- One side of a fork that holds a track's idler wheel and slides to tension the track.
- Datum: the idler's axle, x towards the tension screw.
- The axle is 20 mm in diameter and 44 mm long. An M12 screw clamps the arm against its end, over a washer 37 mm in diameter and 3 mm thick; the screw's head is 12 mm high.
- A cross plate, 54 mm high and 10 mm thick, joins the two arms at x = 89 to 99.
- The fork slides in a box 92 mm wide and 72 mm high inside, with 4 mm corner radii.
- Load per arm: 3.5 kN along x.
- Mud and water; moved by spanner a few times a year.
- Needed: 800 a year.

The arm has to bridge the gap from the axle's end to the wall of the box, and a channel does that with little steel. Its web lies against the axle. Its flanges point outward to a depth of 23.4 mm, so two arms make 44 + 46.8 = 90.8 mm in the 92 mm box. The height is 70.6 mm in 72. The screw's head stands 19 mm from the web's inner face, and so stays inside the flanges.

Square flange tips would foul the box's round corners, so their outer edges get a 2.5 mm chamfer.

The sheet is 4 mm S235. Should the clamp slip, the screw bears on the hole with 3,500 / (12 × 4) = 73 MPa. The arm runs 22 mm behind the axle to back the washer. The 54.6 mm flat between the bends takes the cross plate. One laser blank, a bevel milled along its two long edges for the chamfers, two bends.

The model, in build123d:

```python
"""Fork arm."""

import math
from build123d import *

SIDES = (-1, 1)  # the flanges at -y and +y
ONWARD = (Align.CENTER, Align.MIN)
FORK_T = 4
FORK_H = 70.6
FORK_FLANGE = 23.4
FORK_X = (-22, 99)
FORK_R, FORK_HOLE, FORK_CHAMFER = 4, 12.5, 2.5  # the chamfer keeps the flanges out of the guide's round corners


def block(x, y, z, r=0, mode=Mode.ADD):
    """A block between the limits given, with its upright edges rounded."""
    with BuildSketch(Plane.XY.offset(z[0])) as outline:
        with Locations((sum(x) / 2, sum(y) / 2)):
            RectangleRounded(x[1] - x[0], y[1] - y[0], r) if r else Rectangle(x[1] - x[0], y[1] - y[0])
    extrude(outline.sketch, amount=z[1] - z[0], mode=mode)


def about(size):
    return -size / 2, size / 2


def edge_plane(origin, outward, normal):
    """At a sheet's edge: y points out over the edge, z through the thickness."""
    return Plane(origin, x_dir=Vector(outward).cross(Vector(normal)), z_dir=normal)


def onward(plane, length):
    return Plane(plane.origin + plane.y_dir * length, x_dir=plane.x_dir, z_dir=plane.z_dir)


def bend_axis(plane, angle, t, r):
    return Axis(plane.origin + plane.z_dir * (t + r if angle > 0 else -r), plane.x_dir * math.copysign(1, angle))


def bent(plane, angle, t, r):
    """The plane of the flange behind a bend; a positive angle folds toward z."""
    axis = bend_axis(plane, angle, t, r)
    return Plane(axis.position + (plane.origin - axis.position).rotate(axis, abs(angle)), x_dir=plane.x_dir, z_dir=plane.z_dir.rotate(axis, abs(angle)))


def fold(plane, angle, t, r, *spans):
    """Adds a bend over the spans along the edge, and gives the plane of its flange."""
    for a, b in spans:
        with BuildSketch(Plane(plane.origin, x_dir=plane.x_dir, z_dir=-plane.y_dir)) as cut:
            with Locations(((a + b) / 2, t / 2)):
                Rectangle(abs(b - a), t)
        revolve(cut.sketch, bend_axis(plane, angle, t, r), abs(angle))
    return bent(plane, angle, t, r)


def flange(plane, width, length, t):
    """Adds a plain flange, and gives the plane at its far edge."""
    with BuildSketch(plane) as outline:
        Rectangle(width, length, align=ONWARD)
    extrude(outline.sketch, amount=t)
    return onward(plane, length)


chamfered = True

long, flat = FORK_X[1] - FORK_X[0], FORK_H - 2 * (FORK_T + FORK_R)
with BuildPart() as arm:
    block(FORK_X, about(flat), (0, FORK_T))
    Hole(FORK_HOLE / 2)
    for s in SIDES:
        plane = fold(edge_plane((sum(FORK_X) / 2, s * flat / 2, 0), (0, s, 0), (0, 0, 1)), 90, FORK_T, FORK_R, about(long))
        flange(plane, long, FORK_FLANGE - FORK_T - FORK_R, FORK_T)
    if chamfered:
        tips = arm.edges().filter_by(Axis.X).group_by(Axis.Z)[-1].sort_by(Axis.Y)
        chamfer([tips[0], tips[-1]], FORK_CHAMFER)

result = arm.part
```
